This arm carries a drone's front right motor and folds back 99°. Datum: hinge axis; x along the arm, y forward, z up from the arm's lower bearing face, in mm.

- Hinge: fixed post 5.3 across at its top, 5.46 at z 0; body faces at z −0.1 and 7.6.
- Detent: a sprung nose, its tip at radius 5.8 when free and 6.2 in its notch, z 1.8–6.8, found at 171° open and 270° folded; pushed down into place with the arm open.
- Body stops: open, one meets the root's forward flank 8.1 to 11 from the axis (levers of 5 to 9); folded, another meets the rear flank.
- Motor: axis (88.5, 5.5), base at z 1.8, 13.6 across, with a 5.2 boss 0.6 deep under it, three M1.6 threads on a 10 circle, one of them toward +x, and its wires at x 81.9; 18 bell turning from 4.5 above the base.
- Three 0.7 wires run hidden from motor to body.
- A cover with the landing leg closes the underside, fixed at x 24 and 69.5, y 5.5, and by two of the motor's screws.
- Another rotor passes below: keep above z −4.9.
- Loads at the motor: 6 N up, 10 N sideways.
- 100,000 a year.

Wires must run hidden and a cover closes the underside, so the arm is a channel open below. A mould's core can then form the whole inside. I use ABS with 1.2 mm walls.

The root is the weak place, since the hinge leaves only 7.5 mm of height. There the channel flares to about 12 mm, but I count only the beam's 8.5 mm of width. Landing bends it with 6 N × 82 mm, about 17 MPa; the sideways push gives about 13 MPa. ABS yields near 40. From x 7.3 to 12 the underside steps down 3.7 mm, which makes the beam deeper and stays above the passing rotor.

The drum's bore flares to 6.5 mm in its lowest 0.6 mm, to find the post. Above that it tapers from 5.7 mm to 5.5 mm at the top, 0.2 mm wider than the post all the way, for a free fit. Three ribs tie its hub to the wall and the heel, on the side the wires leave free. Two notches, 99° apart, take the sprung nose; the open one has a ramp at its top.

The motor stands in a cup whose rim ends 0.5 mm below the turning bell.

The part in FreeCAD (millimetres):

```python
"""Front right arm. x and y are the brief's; z counts from the drone's floor, so the lower bearing face lies at z 32.3."""

import math

import FreeCAD as App
import Part
from FreeCAD import Vector

WALL = 1.2
DRAFT = 1.0
LEAN = math.tan(math.radians(DRAFT))
PILOT = 1.1
SLIM_BOSS = 3
PILOT_DEPTH = 4.6
FRONT = dict(length=88.5, crank=5.5, hand=-1, heading=81, fold=99, drum=(32.3, 39.8), heel=7, rib=52, step=(8.5, 12), cup=28.6, root=39.8, top=40.9)
BEAM_HALF, STEP_EASE, DRUM_R, CUP_R, CUP_HEIGHT, CUP_SEAT = 4.25, 1.2, 6.7, 9.8, 9.5, 5.5
POST = 5.3
HUB_R = 3.95
LEAF_THICK = 0.3
RAMP = 40
NOSE_BEND = 1.2
LIFT = 0.45
NOTCH_DEPTH = 0.55
LEAF_RAMP = (0.7, 1.6)  # the slope at the top of the open notch, which bends the detent spring as it is pushed down: run, and 0.6 more than its height
COVER_SEAT = 2.6
BELL_D = 18
MOTOR_PCD = 10
MOTOR_HOLES = (0, 120, 240)


def outline(points, inset=0.0):
    """A closed wire on XY through corners (x, y) or (x, y, radius), moved in by inset."""
    area = sum(a[0] * b[1] - b[0] * a[1] for a, b in zip(points, points[1:] + points[:1]))
    points = points if area > 0 else points[::-1]
    spots, ends, edges = [Vector(p[0], p[1], 0) for p in points], [], []
    for k, p in enumerate(points):
        u = (spots[k] - spots[k - 1]).normalize()
        v = (spots[(k + 1) % len(spots)] - spots[k]).normalize()
        turn = math.atan2(u.cross(v).z, u.dot(v))
        inward = Vector(-u.y - v.y, u.x + v.x, 0).normalize()
        corner = spots[k] + inward * (inset / math.cos(turn / 2))
        r = max(p[2] - math.copysign(1, turn) * inset, 0.3) if len(p) > 2 else 0
        run = r * math.tan(abs(turn) / 2)
        ends.append((corner - u * run, corner + inward * math.copysign(r / math.cos(turn / 2) - r, turn), corner + v * run, r))
    for (a, m, b, r), after in zip(ends, ends[1:] + ends[:1]):
        if r:
            edges.append(Part.Arc(a, m, b).toShape())
        edges.append(Part.LineSegment(b, after[0]).toShape())
    return Part.Wire(edges)


def oblong(x0, x1, y0, y1, r=0):
    return [(x, y, r) if r else (x, y) for x, y in ((x0, y0), (x1, y0), (x1, y1), (x0, y1))]


def turned(shape, heading):
    """The shape turned about the drum's axis."""
    return shape.rotated(Vector(0, 0, 0), Vector(0, 0, 1), heading)


def block(points, z0, z1, inset=0.0, draft=DRAFT):
    """A drafted prism with sharp corners that has its outline at z0 and narrows toward z1 (or widens, if draft is negative)."""
    more = (z1 - z0) * math.tan(math.radians(draft))
    ends = [outline(points, t).translated(Vector(0, 0, z)) for z, t in ((z0, inset), (z1, inset + more))]
    faces = [Part.Face(wire) for wire in ends]
    for a, b in zip(ends[0].Edges, ends[1].Edges):
        p, q = [v.Point for v in a.Vertexes]
        r, s = [v.Point for v in b.Vertexes]
        faces.append(Part.Face(Part.makePolygon([p, q, s, r, p])))
    return Part.makeSolid(Part.makeShell(faces))


def peg(x, y, d, z0, z1, draft=DRAFT, seam=0):
    """A drafted round that is d across at z1 and widens toward z0: a boss on its tip, or a hole on its floor.
    Its seam lies at the heading seam, best where the surface is cut away."""
    h = abs(z1 - z0)
    wide = d / 2 + h * math.tan(math.radians(draft))
    r0, r1 = (wide, d / 2) if z1 > z0 else (d / 2, wide)
    cone = Part.makeCone(r0, r1, h, Vector(x, y, min(z0, z1)))
    return cone.rotated(Vector(x, y, 0), Vector(0, 0, 1), seam)


def below(line):
    """All that lies under a line in x and z."""
    points = [Vector(x, -150, z) for x, z in line + [(line[-1][0], -40), (line[0][0], -40)]]
    return Part.Face(Part.makePolygon(points + points[:1])).extrude(Vector(0, 300, 0))


def root_outline(arm):
    """The drum's tangents to the heel of an arm whose beam lies toward +y."""
    heel, points = arm["heel"], []
    for y, way in ((arm["crank"] - BEAM_HALF, -1), (arm["crank"] + BEAM_HALF, 1)):
        x = heel if way > 0 else heel + 4
        turn = math.atan2(y, x) + way * math.acos((DRUM_R - 0.3) / math.hypot(x, y))
        points.append([((DRUM_R - 0.3) * math.cos(turn), (DRUM_R - 0.3) * math.sin(turn)), (x, y)])
    return [*points[0], (heel + 4, points[1][1][1] - 2), *points[1][::-1]]


def bevel(points, z0, z1, inset, more):
    """The sloping band from an outline at z0, moved in by inset, to the same outline at z1."""
    return Part.makeLoft([outline(points, t).translated(Vector(0, 0, z)) for z, t in ((z0, inset), (z1, inset + more))], True, True)


def arm_line(arm):
    """The arm's underside, in x and z; a flatter slope eases the corner of the front arm's step."""
    x, z = arm["step"][0], arm["drum"][0]
    corner = [(x - STEP_EASE, z), (x + STEP_EASE, underside(arm, x + STEP_EASE))]
    return [(-40, z), *corner, (arm["step"][1], arm["cup"]), (140, arm["cup"])]


def underside(arm, x):
    (x0, x1), z0, z1 = arm["step"], arm["drum"][0], arm["cup"]
    return z0 + (z1 - z0) * min(max((x - x0) / (x1 - x0), 0), 1)


def cover_screws(arm):
    return [(x, arm["crank"], underside(arm, x)) for x in (arm["heel"] + 17, arm["length"] - 19)]


def motor_screws(arm):
    return [(arm["length"] + MOTOR_PCD / 2 * math.cos(math.radians(a)), arm["crank"] + MOTOR_PCD / 2 * math.sin(math.radians(a))) for a in MOTOR_HOLES]


def detent_notch():
    """The vee on +x in which the spring's nose lies LIFT below the drum's rim"""
    slope = math.tan(math.radians(RAMP))
    apex = DRUM_R - LIFT - (NOSE_BEND + LEAF_THICK) * (math.hypot(1, slope) - 1)
    return [(x, s * (x - apex) / slope) for x, s in ((DRUM_R - NOTCH_DEPTH, 1), (9, 1), (9, -1), (DRUM_R - NOTCH_DEPTH, -1))]


def notch_headings(arm):
    """Where the drum's notches lie: for the open arm, and for the folded one."""
    return [arm["hand"] * (-90 - arm["heading"] - turn) % 360 for turn in (0, arm["fold"])]


def arm_skin(arm, t=0.0):
    """An arm whose beam lies toward +y, or what lies t inside it."""
    length, y, cup, (low, high) = arm["length"], arm["crank"], arm["cup"], arm["drum"]
    base, sections = min(low, cup) - 1, []
    for x, top in ((arm["heel"] + t, arm["root"] - 0.05), (length - 6, arm["top"] + (arm["top"] - arm["root"]) * 0.05)):
        shape = [(y - BEAM_HALF - LEAN * (low - base), base - 2), (y + BEAM_HALF + LEAN * (low - base), base - 2), (y + BEAM_HALF - LEAN * (top - low + 2), top, 2.2), (y - BEAM_HALF + LEAN * (top - low + 2), top, 2.2)]
        section = outline(shape, t)
        section.Placement = App.Placement(Vector(x, 0, 0), App.Rotation(Vector(1, 1, 1), 120))  # x to y, y to z
        sections.append(section)
    beam = Part.makeLoft(sections, True, True).common(block(oblong(arm["heel"] + t, 140, -40, 40), base, 45))
    drum = peg(0, 0, 2 * (DRUM_R - t - (high - t - low) * LEAN), base, high - t, seam=notch_headings(arm)[0])
    for heading in notch_headings(arm):
        drum = drum.cut(turned(block(detent_notch(), base, 45, (low - base) * LEAN - t * 0.85, -DRAFT), heading))
    plan = root_outline(arm)
    tongue = block([(-1, 0), *plan[:2], (arm["heel"] + 6, y) if t else plan[2], *plan[3:]], base, arm["root"] - t - 0.1, t - (low - base) * LEAN)
    pot = peg(length, y, 2 * (CUP_R - t - CUP_HEIGHT * LEAN), base, cup + CUP_HEIGHT - t, seam=180)
    pockets = [peg(length, y, 2 * (CUP_R - WALL - 0.2 + t), 50, cup + CUP_SEAT - t), peg(length, y, BELL_D + 1.4 + 2 * t, 50, cup + CUP_HEIGHT - t)]
    return beam.fuse(drum).fuse(tongue).fuse(pot).cut(pockets)


def wire_exit(arm):
    """The heading at which the wires leave the top of the drum: it faces the body's middle at half the fold."""
    return arm["hand"] * (-90 - arm["heading"] - arm["fold"] / 2)


def wire_slot(arm, z0, z1):
    ring = Part.makeCylinder(DRUM_R - WALL - 0.25, z1 - z0, Vector(0, 0, z0)).cut(Part.makeCylinder(HUB_R, z1 - z0, Vector(0, 0, z0)))
    return ring.common(turned(Part.makeBox(8, 4, z1 - z0, Vector(0, -2, z0)), wire_exit(arm)))


def arm_part(arm):
    length, y, cup, (low, high) = arm["length"], arm["crank"], arm["cup"], arm["drum"]
    part = arm_skin(arm).cut(arm_skin(arm, WALL)).cut(below(arm_line(arm)))
    mid_wall = arm_skin(arm, WALL / 2)
    # Hub, and bosses for the cover
    part = part.fuse(peg(0, 0, 2 * HUB_R - 0.1, high - 0.6, low, 0.55))
    # Three ribs tie the hub to the drum's wall and to the heel, on the side that the wires leave free
    notch = notch_headings(arm)[0]
    for heading in (arm["rib"], (arm["rib"] + notch) / 2, notch):
        rib = block(oblong(HUB_R - 0.5, 14, -0.55, 0.55), low + 0.2, high, draft=-0.5)
        part = part.fuse(turned(rib, heading).common(mid_wall))
    for x, y_screw, z in cover_screws(arm):
        part = part.fuse(peg(x, y_screw, SLIM_BOSS, z + 12.5, z + COVER_SEAT).common(mid_wall))
    part = part.removeSplitter()
    part = part.cut(peg(0, 0, POST + 0.22, low - 1, high + 0.1, 0.6)).cut(wire_slot(arm, high - 2, high + 1))
    # Lead-ins: the bore's mouth, and the top of the notch for the detent spring
    part = part.cut(peg(0, 0, POST + 0.2, low - 0.1, low + 0.7, 35))
    part = part.cut(turned(bevel(detent_notch(), high - LEAF_RAMP[1] + 0.6, high + 0.1, 0.1 - (high - low) * LEAN, -LEAF_RAMP[0]), notch))
    part = part.cut([peg(x, y_screw, PILOT, z + COVER_SEAT, z + COVER_SEAT + PILOT_DEPTH, 0.5) for x, y_screw, z in cover_screws(arm)])
    # Motor seat: pilot, three screws, a window for the wires
    z = cup + CUP_SEAT - 2
    holes = [Part.makeCylinder(2.7, 3, Vector(length, y, z))]
    holes += [Part.makeCylinder(0.9, 3, Vector(sx, sy, z)) for sx, sy in motor_screws(arm)]
    x = length - 6.6
    window = outline(oblong(x - 1.2, x + 1.2, y - 1.8, y + 1.8, 0.6)).translated(Vector(0, 0, z))
    holes.append(Part.Face(window).extrude(Vector(0, 0, 3)))
    return part.cut(holes).removeSplitter()


result = arm_part(FRONT)
Part.show(result)
```
